Open-side frame plate of a 35 kg cable reel; 200 a year. Coordinates: (rearward, up from floor), mm.

- Drum shaft at (74, 215): 25 mm, turning through the plate. Inside, a 25 x 47 bearing, its inner ring 32 across, lies against it in a housing with two M5 threads, 61 apart, level.
- Cross rails and rod, M5 end threads: (-309.75, 110), (-248.25, 110), (268.25, 110), (329.75, 110), (-35, 40), (-55, 396), (-55, 416), (-121, 392).
- Carrying handle's pivot rod and stop, M6: (254, 412), (278.6, 359.1).
- Front panel, M4: (-317.5, 372.5), (-283.5, 414.5).
- Level-wind screw's bush, 25.04 mm, pressed in: (-166.5, 332.3). A chain from the drum sets its place.
- Battery, 76 x 180, slides in at (-138, 140). Its tray takes M4 screws at ±49, ±64 from there; its strap hooks in 61 ahead and is held by an M5 knob 61 behind, both 20 up.
- A hand must reach in near the front top. The level-wind carriage runs behind there, to 24 mm from the plate, and its encoder to 4.5 mm. Outer face free of screw heads at rails and handle.

Almost everything here is a hole in a flat sheet, so the plate is laser-cut from 4.76 mm 6061, drilled in a jig and powder-coated. The hole for the level-wind's bush is cut small and reamed to 25 mm for the press fit. That hole, both threads and the earth screw's seat are masked from the powder. It needs no bends, because the rails hold it square.

The thickness follows from the screws. An M6 countersink is about 3.5 mm deep and still leaves over 1 mm of straight hole. The knob's M5 thread gets nearly six turns.

The shaft's hole is 38 mm. That clears the shaft and the bearing's turning inner ring, yet covers its outer ring, so the plate also keeps the bearing in its housing.

The battery's opening is 76.8 x 180.6 mm. Beside it a 10 x 42 mm slot takes the strap's hook, with a second one further forward. A curved hand hole, 115 x 55 mm, opens the front top. A hand needs about 100 x 55 mm when flat and bare; a hole of 85 x 45 mm would pass only fingers. The larger hole leaves 15 mm to the plate's front edge, and its lower end stays just above the encoder's path. The carriage can crush a hand behind it, so a label beside the hole must say to engage the drum motor's clutch and press the reel's stop button before reaching in; a reel that only stands still can start again, and with the clutch out the brake doesn't hold the drum, so a pull on the cable still drives the carriage. Three large windows lighten the plate between the rails, and an M4 thread takes an earth screw.

CAD program (FreeCAD, mm):

```python
"""Open-side frame plate. Its outer face is z = 4.76."""

import math
import FreeCAD as App
import Part
from FreeCAD import Vector

UP = Vector(0, 0, 1)
SIDES = (-1, 1)
CLEAR = {2: 2.4, 2.5: 2.9, 3: 3.4, 4: 4.5, 5: 5.5, 6: 6.6, 8: 9}
PLATE_T = 4.76
PLATE_LINE = [(-280, 428, 6), (270, 428, 10), (280, 394, 10), (342, 180, 20), (342, 95, 6), (180, 95, 10), (104, 26, 10), (-178, 26, 10), (-250, 95, 10),
              (-320, 95, 6), (-322, 226, 8), (-279, 230, 6), (-281, 335, 8), (-328, 335, 8), (-329, 368, 8)]
PLATE_WINDOWS = [[(-46, 364, 6), (100, 364, 8), (84, 267, 8), (36, 251, 8), (-46, 318, 8)],
                 [(123, 231, 6), (245, 272, 8), (265, 180, 8), (180, 177, 8), (145, 155, 8), (116, 180, 6)],
                 [(-44, 169, 8), (28, 191, 8), (59, 141, 8), (49, 84, 8), (-44, 84, 8)]]
HAND_HOLE, HAND_HOLE_W, LATCH_SLOT, SPARE_SLOT_Y, EARTH_AT = [(-230, 380), (-232, 340), (-238, 321)], 55, (42, 10), -225, (304, 138)
BATTERY_AT = (-138, 140)
BATTERY = (76, 180, 45, 160)
STRAP_HOLE = 61
TRAY_SCREWS = (98, 128)
RAIL = 20
CASTOR_H = 100
CASTOR_Y = (-279, 299)
CASTOR_HOLES = (51.5, 61.5)
CASTOR_RAILS = [(y + s * CASTOR_HOLES[1] / 2, CASTOR_H + RAIL / 2) for y in CASTOR_Y for s in SIDES]
RAILS, TOP_RAIL = CASTOR_RAILS + [(-35, 40)], (-55, 406)
RAIL_SCREWS = RAILS + [(TOP_RAIL[0], TOP_RAIL[1] + s * RAIL / 2) for s in SIDES]
FRONT_AT = (-300.5, 393.5)
FRONT_SLOPE = 51
FRONT_SCREWS = 54
GUIDE_AT = (-121, 392)
PIVOT_AT = (254, 412)
STOP = (16, 18, 30)
HANDLE_SLOPE = 6
LUG_DROP = 42
DRUM_AT = (74, 215)
HOUSING_PCD = 61
CHAIN_PITCH = 8
SMALL_Z = 15
LARGE_Z = 60
CHAIN_SLACK = 0.3
WIND_CHAIN = (106, 154, -168)
WIND_BUSH = (25, 32, 1)


def polar(centre, radius, angle):
    return centre[0] + radius * math.cos(math.radians(angle)), centre[1] + radius * math.sin(math.radians(angle))


def grid_of(size, centre=(0, 0)):
    return [(centre[0] + s * size[0] / 2, centre[1] + k * size[1] / 2) for s in SIDES for k in SIDES]


def outline(points):
    """A closed outline through (u, v, corner radius)."""
    spots = [Vector(u, v, 0) for u, v, _ in points]
    arcs = []
    for k, (spot, given) in enumerate(zip(spots, points)):
        radius = given[2]
        before = (spots[k - 1] - spot).normalize()
        after = (spots[(k + 1) % len(spots)] - spot).normalize()
        half = before.getAngle(after) / 2
        reach = radius / math.tan(half)
        middle = (before + after).normalize() * (radius / math.sin(half) - radius)
        arcs.append((spot + before * reach, spot + middle, spot + after * reach))
    edges = []
    for k, arc in enumerate(arcs):
        edges.append(Part.LineSegment(arcs[k - 1][2], arc[0]).toShape())
        edges.append(Part.Arc(*arc).toShape())
    return Part.Face(Part.Wire(edges))


def oblong(u0, u1, v0, v1, radius):
    return outline([(u0, v0, radius), (u1, v0, radius), (u1, v1, radius), (u0, v1, radius)])


def arc_slot(points, width):
    """A round-ended slot along the arc through three points, which bends clockwise."""
    first, middle, last = [Vector(u, v, 0) for u, v in points]
    centre = Part.Arc(first, middle, last).toShape().Curve.Center
    a, b, c = [(p - centre).normalize() * (width / 2) for p in (first, middle, last)]
    edges = [Part.Arc(first + a, middle + b, last + c),
             Part.Arc(last + c, last + Vector(c.y, -c.x, 0), last - c),
             Part.Arc(last - c, middle - b, first - a),
             Part.Arc(first - a, first + Vector(-a.y, a.x, 0), first + a)]
    return Part.Face(Part.Wire([e.toShape() for e in edges]))


def pad(face):
    return face.extrude(UP * PLATE_T)


def drilled(points, diameter):
    return [Part.makeCylinder(diameter / 2, PLATE_T, Vector(x, y, 0)) for x, y in points]


def countersunk(points, thread):
    head = 2.24 * thread + 0.1
    sink = (head - CLEAR[thread]) / 2
    tools = []
    for x, y in points:
        hole = Part.makeCylinder(CLEAR[thread] / 2, PLATE_T - sink, Vector(x, y, 0))
        cone = Part.makeCone(CLEAR[thread] / 2, head / 2, sink, Vector(x, y, PLATE_T - sink))
        tools.append(hole.fuse(cone))
    return tools


def pitch_radius(teeth):
    return CHAIN_PITCH / 2 / math.sin(math.pi / teeth)


def chain_run(links, first, second):
    """The distance between two sprockets under a chain of so many links."""
    span = links * CHAIN_PITCH / 3
    for _ in range(20):
        slope = math.asin((pitch_radius(first) - pitch_radius(second)) / span)
        span = (links - first * (0.5 + slope / math.pi) - second * (0.5 - slope / math.pi)) * CHAIN_PITCH / 2 / math.cos(slope)
    return span


SCREW_AT = polar(DRUM_AT, chain_run(WIND_CHAIN[0], SMALL_Z, LARGE_Z) - CHAIN_SLACK, WIND_CHAIN[1])
stop = App.Rotation(UP, -HANDLE_SLOPE).multVec(Vector(STOP[2], -LUG_DROP - STOP[0] / 2, 0))
STOP_AT = (PIVOT_AT[0] + stop.x, PIVOT_AT[1] + stop.y)
FRONT_HOLES = [polar(FRONT_AT, s * FRONT_SCREWS / 2, FRONT_SLOPE) for s in SIDES]
HOUSING_HOLES = [(DRUM_AT[0] + s * HOUSING_PCD / 2, DRUM_AT[1]) for s in SIDES]
TRAY_HOLES = grid_of(TRAY_SCREWS, BATTERY_AT)
STRAP_Z = BATTERY_AT[1] + 20
FRAME_SCREWS, HANDLE_SCREWS = [*RAIL_SCREWS, GUIDE_AT], [PIVOT_AT, STOP_AT]


def side_plate():
    """The outline, and the holes for frame, handle, drum and level-wind."""
    tools = countersunk(FRAME_SCREWS + HOUSING_HOLES, 5)
    tools += countersunk(HANDLE_SCREWS, 6)
    tools += drilled(FRONT_HOLES, CLEAR[4])
    tools += drilled([DRUM_AT], 38)
    tools += drilled([SCREW_AT], WIND_BUSH[0])
    return pad(outline(PLATE_LINE)).cut(tools)


(y, z), (width, high) = BATTERY_AT, BATTERY[:2]
cuts = [pad(outline(window)) for window in PLATE_WINDOWS]
cuts.append(pad(arc_slot(HAND_HOLE, HAND_HOLE_W)))  # passes a flat hand; a label beside it must say to engage the clutch and press the stop button first
for slot_y in (y - STRAP_HOLE, SPARE_SLOT_Y):
    cuts.append(pad(oblong(slot_y - LATCH_SLOT[1] / 2, slot_y + LATCH_SLOT[1] / 2, STRAP_Z - LATCH_SLOT[0] / 2, STRAP_Z + LATCH_SLOT[0] / 2, 1)))
cuts.append(pad(oblong(y - width / 2 - 0.4, y + width / 2 + 0.4, z - high / 2 - 0.1, z + high / 2 + 0.5, 3)))
cuts += drilled([(y + STRAP_HOLE, STRAP_Z)], 5)  # M5
cuts += drilled([EARTH_AT], 4)  # M4
cuts += drilled(TRAY_HOLES, CLEAR[4])

result = side_plate().cut(cuts)
Part.show(result)
```
